- Clamps a ball bearing's outer ring forward against a shoulder in a motor's end shield, and keeps grease in from the rotor side. Datum: the bearing's rear face, rearward positive.
- Bearing 50 x 110 x 27. Its outer ring is solid from 92 to 110 dia; nothing may touch the parts inside that.
- Shield: bore 110, ending at +2; hub outside 136.
- Three M5 screws come from the front through the shield on a 120 circle, tips at 9.5.
- Shaft 60.08 dia, turning at up to 7,500 rpm.
- A rotating rim of 108 dia begins at +11.
- Each motor has one: 1,000 a year.

The clamp force has to end on the bearing and not on the shield. The spigot is therefore 2.3 mm long where the bearing lies 2 mm deep, and the flange stays 0.3 off the hub when the screws are tight.

The spigot is 109.85 across, centred by the shield's bore. A recess of 98 dia, 3 deep, leaves only a narrow face to press on the outer ring and keeps the cap off the bearing's shields.

The flange is 136 across, like the hub, and 7 thick. That gives the M5 threads 1.4 diameters of steel, and ends at 9.3, which is 1.7 mm short of the rotating rim. The 61 bore runs 0.46 mm from the shaft, a narrow gap against grease loss.

All of it is round apart from three tapped holes, so it is turned from C45 bar and blackened.

The part in FreeCAD (millimetres):

```python
"""Inner cap."""

import math
import FreeCAD as App
import Part
from FreeCAD import Vector

LEAD_IN = 0.5
PILOT_PLAY = 0.15  # of the spigot in the shield's bore, on the diameter
FRONT_HUB_D = 136
FRONT_HUB_Y = 48
FRONT_BEARING, FRONT_BEARING_Y = (50, 110, 27, 19, 8), 19  # 6310
CAP_CIRCLE = 120
CAP_SCREWS = 3
CAP_RELIEF_D = 98
CAP_RELIEF = 3
INNER_CAP_T = 7
INNER_CAP_BORE = 61
INNER_CAP_Y = FRONT_BEARING_Y + FRONT_BEARING[2]
INNER_CAP_STEP = FRONT_HUB_Y - INNER_CAP_Y + 0.3  # stands off the hub, so that the screws clamp the bearing on its shoulder


def half_section(points):
    """The (radius, z) outline of a turned piece."""
    corners = [Vector(r, 0, z) for r, z in points]
    return Part.Face(Part.makePolygon(corners + corners[:1]))


spigot, step, bore = (FRONT_BEARING[1] - PILOT_PLAY) / 2, INNER_CAP_STEP, INNER_CAP_BORE / 2
section = half_section([(CAP_RELIEF_D / 2, 0), (spigot - LEAD_IN, 0), (spigot, LEAD_IN), (spigot, step), (FRONT_HUB_D / 2, step), (FRONT_HUB_D / 2, step + INNER_CAP_T),
                        (bore, step + INNER_CAP_T), (bore, CAP_RELIEF), (CAP_RELIEF_D / 2, CAP_RELIEF)])
cap = section.revolve(Vector(0, 0, 0), Vector(0, 0, 1), 360)

holes = []
for i in range(CAP_SCREWS):
    angle = math.radians(90 + i * 360 / CAP_SCREWS)
    position = Vector(CAP_CIRCLE / 2 * math.cos(angle), CAP_CIRCLE / 2 * math.sin(angle), -1)
    holes.append(Part.makeCylinder(5 / 2, step + INNER_CAP_T + 2, position))
cap = cap.cut(holes)

result = cap
Part.show(result)
```
